The hand works a butter churn's plunger through this part, up and down 40 to 60 times a minute with 50 N each way, and twists it as well. Measured from the underside of the plunger's wooden disc, which lands flat on the tub's floor, the disc is 15 mm thick. It has a 15 mm hole on the axis, crossed at half height by a 6.1 mm hole for a wooden peg. The lid, with a 23.5 mm hole, lies between 272 and 309 mm when the plunger is down, and the hand needs 150 mm above that. The carton ends at 568 mm. Cream and scalding water reach all of it, and metal is ruled out. 1,000 are needed a year.

An oak dowel of 21 mm suits the hand and is 1.25 mm clear of the lid's hole all round when centred, which leaves room for swelling. It is 494 mm long: 185 mm stands above the lid at the lowest point, and the carton keeps 74 mm spare.

The lower end is turned down to a tenon of 14.9 mm, which leaves 0.1 mm for glue in the disc's hole. It is 15 mm long and ends flush, so the disc and not the tenon lands on the floor. The square shoulder, 3 mm wide, takes the push at about 0.3 MPa.

The pull goes through the peg. Its 6.1 mm hole is drilled through disc and tenon together, so the two always line up. It leaves 86 mm² of tenon, or 50 / 86 = 0.6 MPa. The top edge has a 1 mm chamfer for the palm.

The model, in FreeCAD:

```python
"""Dasher rod."""

import FreeCAD as App
import Part
from FreeCAD import Vector

ROD_D, ROD_L, ROD_CHAMFER = 21, 494, 1
HEAD_D = 110
HEAD_T = 15
TENON_D = 15  # goes through the head and ends flush, so that the head's whole face lands on the bottom
GLUE_GAP = 0.1  # on the diameter
PEG_D, PEG_L = 6, 68  # plain dowel, from the head's rim along its grain and through the tenon
PEG_HOLE, PEG_DEPTH = PEG_D + GLUE_GAP, PEG_L + 2  # blind; drilled through head and tenon together
PEG_PLACE = Vector(HEAD_D / 2, 0, HEAD_T / 2)

peg_hole = Part.makeCylinder(PEG_HOLE / 2, PEG_DEPTH, PEG_PLACE, Vector(-1, 0, 0))

tenon = Part.makeCylinder((TENON_D - GLUE_GAP) / 2, HEAD_T)
rod = Part.makeCylinder(ROD_D / 2, ROD_L - HEAD_T, Vector(0, 0, HEAD_T))
top_edges = [e for e in rod.Edges if e.BoundBox.ZMin > ROD_L - ROD_CHAMFER]
rod = rod.makeChamfer(ROD_CHAMFER, top_edges)
rod = rod.fuse(tenon).cut(peg_hole)

result = rod
Part.show(result)
```
